Two equal arms lift a parcel tray through slots in a robot's cover. From the hinge, x runs toward the tray's middle and y up, with the tray lowered.

- Shaft: 20 mm, with a 6 mm key. The arm must have no play on it.
- Tray rails rest on the arm at y = 46 and are screwed down from above with M4 at x = 103 and 187.
- Cover: roof from y = 39 to 42, slot 11 wide from x = -8 to 201. Outboard of the slot the roof is solid, to the body's side at x = -45.
- Swing: 0 to 60 degrees, tray edge outward. A fixed 8 mm pin at (38.5, -15.3) ends it.
- An inductive sensor at (50, 1) sees the arm when it is down.
- Under one of the arms lies the tilt motor's gearbox, 56 mm across, with its axis at (80, -24). The lowered arm must clear it.
- Worst static load: 157 N, at about x = 195.
- 6,000 a year, in a dry hall.

When the tray is up, the solid edge of the roof lies between arm and tray. A straight arm at tray height would hit it. The arm therefore runs low from the hinge, rises at a knee between x = 72 and 97, and goes on as a 14 mm high bar under the rails.

All of that is a flat outline, so it is laser-cut from 8 mm 6061-T6 plate, which leaves 1.5 mm a side in the slot. The weakest section is the bar at its inner M4 thread: 157 N × 92 mm / 131 mm3 = 110 MPa, under half of yield.

At the shaft the same load makes about 30 N m. On the key alone that is about 140 MPa, so the hub is also slit and clamped by an M4 screw, which removes the play. A tail points down from the hub, to 47 mm below the hinge, and meets the pin at 60 degrees.

The part in CadQuery (millimetres):

```python
"""Tilt arm."""

import cadquery as cq

HINGE_X, HINGE_Z = -145, 96
WALL = 3
TRAY_Z = 160
TRAY_SCREW_X = 42
TRAY_BOSS_H = 7
RAIL_T = 8
CLEAR = {2: 2.2, 3: 3.4, 4: 4.5, 5: 5.5, 6: 6.6}  # ISO 273 clearance holes
KEYS = {12: (4, 2.5, 1.8), 14: (4, 2.5, 1.8), 20: (6, 3.5, 2.8)}
LEAD_IN = 0.5
ARM_T, ARM_BAR_H, ARM_RISE_LEAN, ARM_END = 8, 14, 9, 10
ARM_KNEE = [(72, 22), (88, 10)]  # inside and outside corner, from the hinge
ARM_HUB, ARM_LUG, ARM_SLIT, ARM_CLAMP_X = 16, 22, 2.5, -15
ARM_TAIL_XS, ARM_TAIL_L = (-9, 2), 47
SHAFT_D = 20


def keyed_bore(d, reach):
    """A bore with its keyway toward +x, reach to each side of z = 0."""
    width, _, depth = KEYS[d]
    keyway = cq.Workplane("XY").rect(d / 2 + depth, width, centered=(False, True)).extrude(reach, both=True)
    return cq.Workplane("XY").circle(d / 2).extrude(reach, both=True).union(keyway)


RAIL_Z = TRAY_Z - WALL - TRAY_BOSS_H - RAIL_T
ARM_TOP = RAIL_Z - HINGE_Z
ARM_SCREW_XS = [s * TRAY_SCREW_X - HINGE_X for s in (-1, 1)]


def arm_blank():
    """About the hinge: clamp lug, stop tail, leg, knee, and the bar under the tray."""
    (inner, outer), end, under = ARM_KNEE, ARM_SCREW_XS[1] + ARM_END, ARM_TOP - ARM_BAR_H
    tail = [(ARM_TAIL_XS[0], -ARM_HUB), (ARM_TAIL_XS[0], -ARM_TAIL_L), (ARM_TAIL_XS[1], -ARM_TAIL_L), (ARM_TAIL_XS[1], -ARM_HUB)]
    outline = [(0, ARM_HUB), (-ARM_LUG, ARM_HUB), (-ARM_LUG, -ARM_HUB), *tail, outer, (outer[0] + ARM_RISE_LEAN, under), (end, under),
               (end, ARM_TOP), (inner[0] + ARM_RISE_LEAN, ARM_TOP), inner]
    return (
        cq.Workplane("XY")
        .polyline(outline)
        .close()
        .extrude(ARM_T / 2, both=True)
        .edges("|Z")
        .filter(lambda e: not ARM_LUG < e.Center().x < end - 1)
        .fillet(3)
        .edges("|Z")
        .filter(lambda e: ARM_LUG < e.Center().x < ARM_SCREW_XS[0])
        .fillet(14)
    )


lead_in = cq.Solid.makeCone(SHAFT_D / 2, SHAFT_D / 2 + LEAD_IN, LEAD_IN, pnt=cq.Vector(0, 0, ARM_T / 2 - LEAD_IN))
slit = cq.Workplane("XY").box(ARM_LUG, ARM_SLIT, ARM_T).translate((-ARM_LUG / 2, 0, 0))

arm = arm_blank().cut(keyed_bore(SHAFT_D, ARM_T)).cut(cq.Workplane(obj=lead_in)).cut(slit)
for x, y, d in [(ARM_CLAMP_X, ARM_HUB, CLEAR[4]), (ARM_CLAMP_X, -ARM_HUB, 4), *((x, ARM_TOP - ARM_BAR_H / 2, 4) for x in ARM_SCREW_XS)]:
    arm = arm.cut(cq.Workplane("XZ", origin=(x, y, 0)).circle(d / 2).extrude(ARM_HUB, both=True))

result = arm
```
